Each side cheek of a drone's camera stands higher than the frame's bottom plate, and a packing piece has to fill the gap. Measurements are in mm from the screw's axis.

- Gap between bottom plate and cheek: 8.5.
- An M3 screw comes up through the plate and this piece into the cheek, and clamps all three with about 500 N.
- The cheek's seat starts 4.2 behind the axis, and the bottom plate ends 5.8 ahead. The cheek's inner face lies 3.1 to one side, and the piece may not stand past it, as the camera's wires run there.
- The same piece should fit left and right.
- Light; outdoor use.
- 40,000 a year.

The piece works only in compression, so glass-filled nylon is enough. At 40,000 a year it is injection moulded.

It is a plain block, 8.5 high and 6.2 x 9.6 at the sole. The hole lies in the middle of its width, so one shape serves both sides. It starts 4.2 behind the hole, level with the cheek's seat, and ends 5.4 ahead, just inside the plate's front edge.

The mould parts at the sole. The outer walls lean in by 1° toward the top, and the hole narrows the same way, from 3.5 to 3.2. The side walls therefore stay 1.35 thick from bottom to top, and the hole still clears an M3 screw at its narrow end. There the block bears on about 47 mm², so 500 N gives 11 MPa. The upright corners have 0.8 radii.

The part in build123d (millimetres):

```python
"""Cheek block. Fills the gap between the bottom plate and a cheek."""

import math
from build123d import *

PLATE = 2.5
ARM = 6
BUTTON_HEAD = 1.65
Z_BOTTOM = BUTTON_HEAD  # the craft rests on the heads of its screws
Z_ARM = Z_BOTTOM + PLATE
Z_DECK = Z_ARM + ARM
Z_BAY = Z_DECK + PLATE
M3_CLEAR = 3.2
CHEEK_POST = (12.6, 74.2)
DRAFT = 1
CAMERA_WIDE = 19  # standard micro camera, an M2 brass insert in each side
CHEEK_X = CAMERA_WIDE / 2
BLOCK_SPAN = (70, 79.6)
LOW = (Align.CENTER, Align.CENTER, Align.MIN)


def outline(corners):
    """A face from its corners, each (x, y) or (x, y, radius)."""
    spots, bends = [Vector(c[0], c[1]) for c in corners], []
    for k, corner in enumerate(corners):
        here, radius = spots[k], corner[2] if len(corner) > 2 else 0
        back, on = (spots[k - 1] - here).normalized(), (spots[(k + 1) % len(spots)] - here).normalized()
        half = math.radians(back.get_angle(on)) / 2
        if radius:
            run = radius / math.tan(half)
            bends.append((here + back * run, here + (back + on).normalized() * (radius / math.sin(half) - radius), here + on * run))
        else:
            bends.append((here,))
    edges = []
    for bend, following in zip(bends, bends[1:] + bends[:1]):
        if len(bend) == 3:
            edges.append(Edge.make_three_point_arc(*bend))
        edges.append(Edge.make_line(bend[-1], following[0]))
    face = Face(Wire(edges))
    return face if face.normal_at().Z > 0 else -face


def inset(corners, by):
    """The corners of an outline whose edges lie this far further in."""
    spots = [Vector(c[0], c[1]) for c in corners]
    sense, moved = math.copysign(1, sum(a.cross(b).Z for a, b in zip(spots, spots[1:] + spots[:1]))), []
    for k, (_, _, *radius) in enumerate(corners):
        back, on = (spots[k] - spots[k - 1]).normalized(), (spots[(k + 1) % len(spots)] - spots[k]).normalized()
        at = spots[k] + Vector(0, 0, sense).cross(back + on) * (by / (1 + back.dot(on)))
        moved.append((at.X, at.Y, *(r - by * sense * math.copysign(1, back.cross(on).Z) for r in radius)))
    return moved


def drafted(corners, plane, high, angle):
    """A prism on a plane whose walls lean in by the angle."""
    top = inset(corners, abs(high) * math.tan(math.radians(angle)))
    return Solid.make_loft([(plane.offset(z) * outline(c)).outer_wire() for z, c in ((0, corners), (high, top))], ruled=True)


def left(corners):
    return [(-c[0], *c[1:]) for c in corners]


def whole(half):
    """A symmetric outline from its right half; a plain point on the centre line drops out."""
    half = [c for c in half if c[0] or len(c) > 2]
    return half + [c for c in left(half)[::-1] if c[0]]


half, high, (back, front) = CHEEK_POST[0] - CHEEK_X, Z_BAY - Z_ARM, (y - CHEEK_POST[1] for y in BLOCK_SPAN)
with BuildPart() as block:
    add(drafted(whole([(half, back, 0.8), (half, front, 0.8)]), Plane.XY, high, DRAFT))
    Cone(M3_CLEAR / 2 + high * math.tan(math.radians(DRAFT)), M3_CLEAR / 2, high, align=LOW, mode=Mode.SUBTRACT)

result = block.part
```
